Three of these gears share the load between the sun and the fixed ring of a servo gearbox; 1,200 are needed a year. The sun has 12 teeth, module 1.25, 20 degrees, shifted by +0.3, and the ring has 96. The gear's centre lies 33.75 mm from the sun's. It turns at 508 rpm on a needle cage, 15 by 19 by 23.8 mm, on a fixed pin.

It sits in a carrier window 26.4 mm wide, between two thrust washers 28 mm across and 1 mm thick, which are slid in from the side after the gear. Each mesh carries 1,200 N at peak, so the needles carry 2,400 N. It runs in oil. Backlash must stay small, and the shop cannot grind or hone teeth after hardening.

The contact with the small sun decides the steel: 1,200 N on a 15 mm pitch circle and 24 mm of width gives about 980 MPa. That calls for a hard case, so the gear is 16MnCr5, hobbed and case hardened. Since the flanks stay as quenched, they are hobbed thin by the expected growth, to end 0.02 mm under full thickness.

Forty-two teeth fill the space, (96 - 12) / 2. A shift of -0.3 balances the sun's and keeps the centres at 33.75 mm.

The needles run directly in the 19 mm bore, which is ground after hardening; this saves a separate outer race. Nearly 15 mm of metal remains under the teeth. At 24 mm wide the gear leaves 0.4 mm of end play beside both washers. Its faces are plain, because a raised hub would stop the washers from sliding in.

The part in FreeCAD (millimetres):

```python
"""Planet gear."""

import math
import FreeCAD as App
import Part
from FreeCAD import Vector

LEAD_IN = 0.5

MODULE = 1.25
PLANET_TEETH = 42
SHIFT = 0.3
BACKLASH = 0.02
PLANET_TIP = MODULE * (PLANET_TEETH + 2 - 2 * SHIFT)
NEEDLES = (15, 19, 23.8)
PLANET_W = 24  # its faces are plain, so that the thrust washers slide in beside it in the carrier's window


def tangent_arc(start, heading, end):
    """The arc that leaves start along the unit vector heading and stops at end."""
    chord = end - start
    toward = heading * chord.Length + chord
    middle = start + toward * (chord.Length / toward.Length) ** 2
    return Part.Arc(start, middle, end).toShape()


def gear_outline(module, teeth, shift, backlash, tip, root, root_radius):
    """Involute teeth of 20 degrees between two diameters, the first on +x."""
    pressure = math.radians(20)
    base = module * teeth / 2 * math.cos(pressure)
    at_base = (math.pi / 2 + 2 * shift * math.tan(pressure) - backlash / module) / teeth + math.tan(pressure) - pressure

    def half(r):
        roll = math.acos(min(base / r, 1))
        return at_base - math.tan(roll) + roll

    def point(r, angle):
        return Vector(r * math.cos(angle), r * math.sin(angle), 0)

    low, high, pitch = root / 2, tip / 2, 2 * math.pi / teeth
    foot = low + 0.8 * root_radius
    radii = [foot + (high - foot) * k / 5 for k in range(6)]
    spread = min(half(foot) + 0.8 * root_radius / low, 0.48 * pitch)
    edges = []
    for mid in (k * pitch for k in range(teeth)):
        for side in (-1, 1):
            flank = [point(r, mid + side * half(r)) for r in radii]
            curve = Part.BSplineCurve()
            curve.interpolate(flank)
            edges.append(curve.toShape())
            edges.append(tangent_arc(point(low, mid + side * spread), point(1, mid + side * (spread - math.pi / 2)), flank[0]))
        edges.append(Part.Arc(*(point(high, mid + side * half(high)) for side in (-1, 0, 1))).toShape())
        edges.append(Part.Arc(*(point(low, mid + a) for a in (spread, pitch / 2, pitch - spread))).toShape())
    return Part.Face(Part.Wire(Part.sortEdges(edges)[0]))


def hobbed_outline(module, teeth, shift, backlash):
    pitch_d = module * (teeth + 2 * shift)
    return gear_outline(module, teeth, shift, backlash, pitch_d + 2 * module + 0.1, pitch_d - 2.5 * module, 0.5 * module)


blank = Part.makeCylinder(PLANET_TIP / 2, PLANET_W).cut(Part.makeCylinder(NEEDLES[1] / 2, PLANET_W))
blank = blank.makeChamfer(LEAD_IN, [e for e in blank.Edges if isinstance(e.Curve, Part.Circle)])

planet = hobbed_outline(MODULE, PLANET_TEETH, -SHIFT, BACKLASH).extrude(Vector(0, 0, PLANET_W))
planet = planet.common(blank).removeSplitter()

result = planet
Part.show(result)
```
